- Closes the cable tower of a motor's encoder and lets one round lead, 6.5 mm across, out square to the seat. IP65.
- Datum: seat plane on the tower, with the lead at its centre; x across, y toward the front.
- The tower's rim is 19 mm long, and 22 mm wide at the rear to 23.6 mm at the front. The cap should continue its outline.
- A flat gasket lies in the rim round an opening of 17 x 14.2 mm and pushes up on the cap.
- A rubber bush seals the lead. Its neck is 8.4 mm across and 2.3 mm long and goes into the cap; its 9.4 mm rim stays below the seat. A flange on the lead presses it upward.
- Two 2.2 mm tapping screws, 9.5 mm long, enter holes at x ±8.7, y 0, which end 6.5 mm below the seat. Each hole stands in a boss that reaches into the opening as far as x ±6.4; the gasket covers the boss, whose top lies 0.8 mm below the seat.
- About 107 °C. 50,000 a year.

The screws set the thickness. At 3.7 mm the cap leaves 5.8 mm of a 9.5 mm screw below the seat, which stays short of the hole's bottom at 6.5. The first 0.8 mm passes through the gasket, so 5 mm is in the boss, point included.

The bush's seat is 8 mm across, so the 8.4 mm neck is squeezed all round. It is 2.3 mm deep; above it 1.4 mm of plastic remains with a 6.9 mm hole. This passes the lead but holds the bush in when the lead is pulled. A 0.3 mm lead-in helps the rubber start.

The underside is flat, to press the gasket and land on the rim. The front and rear faces slope in, so the top is about 14 mm long, and its edges are rounded 0.5 mm.

Flame-retardant PBT-GF30 stands the heat. Everything draws straight along the lead, so a plain two-plate mould forms the cap, with its 2.5 mm screw holes.

The model, in CadQuery:

```python
"""Outlet cap."""

import math
import cadquery as cq

BODY = 38
LEAD_IN = 0.3  # chamfer at the mouth of the bush's seat
COVER_L = 23.6
COVER_DRAFT = 0.6
TOWER_W, TOWER_LEAN, TOWER_NOSE, TOWER_RIDGE, TOWER_HEEL = 24, 5, (25.8, 0.9), (31.4, 13.6), 25.2  # points are y, z
CAP_TILT, CAP_AT, CAP_T, CAP_SCREW_X = 24, (25.2, 8.7), 3.7, 8.7
CABLE_HOLE = 6.9
BUSH_L = 2.3
BUSH_SEAT = 8
SEAT = cq.Plane(
    origin=(0, *CAP_AT),
    xDir=(1, 0, 0),
    normal=(0, math.cos(math.radians(CAP_TILT)), -math.sin(math.radians(CAP_TILT))),
)  # on the tower


def tan(degrees):
    return math.tan(math.radians(degrees))


CAP_HOLES = [(CAP_SCREW_X, 0), (-CAP_SCREW_X, 0)]


def tower_block():
    """Cable tower and cap as one solid. Here z runs to the rear along the motor's axis and y points out from it; SEAT brings the cap to the datum."""
    foot, high = BODY / 2 - 1, TOWER_RIDGE[0] + 2
    half = [(TOWER_W / 2 - (y - BODY / 2) * tan(TOWER_LEAN), y) for y in (foot, high)]
    front = CAP_AT[0] - CAP_AT[1] * tan(CAP_TILT)
    side = [(foot + 0.4, 0), (front, 0), TOWER_NOSE, TOWER_RIDGE, (TOWER_HEEL, COVER_L), (foot + 0.4, COVER_L)]
    profile = cq.Workplane("YZ").polyline(side).close().extrude(BODY, both=True)
    return (
        cq.Workplane("XY")
        .polyline([*half, *[(-x, y) for x, y in reversed(half)]])
        .close()
        .extrude(COVER_L, taper=COVER_DRAFT)
        .intersect(profile)
        .edges()
        .filter(lambda e: e.BoundingBox().ymin > TOWER_HEEL - 0.1)
        .fillet(0.5)
    )


bush_seat = (
    cq.Workplane("XZ")
    .polyline([
        (0, 0),
        (BUSH_SEAT / 2 + LEAD_IN, 0),
        (BUSH_SEAT / 2, LEAD_IN),
        (BUSH_SEAT / 2 - 0.03, BUSH_L),
        (CABLE_HOLE / 2, BUSH_L),
        (CABLE_HOLE / 2, CAP_T + 1),
        (0, CAP_T + 1),
    ])
    .close()
    .revolve(360, (0, 0, 0), (0, 1, 0))
)
screw_holes = cq.Workplane("XY").pushPoints(CAP_HOLES).circle(2.5 / 2).extrude(CAP_T + 1)

cap = (
    cq.Workplane(obj=tower_block().val().moved(cq.Location(SEAT).inverse))
    .intersect(cq.Workplane("XY").box(2 * BODY, 2 * BODY, BODY, centered=(True, True, False)))
    .cut(bush_seat)
    .cut(screw_holes)
)

result = cap
```
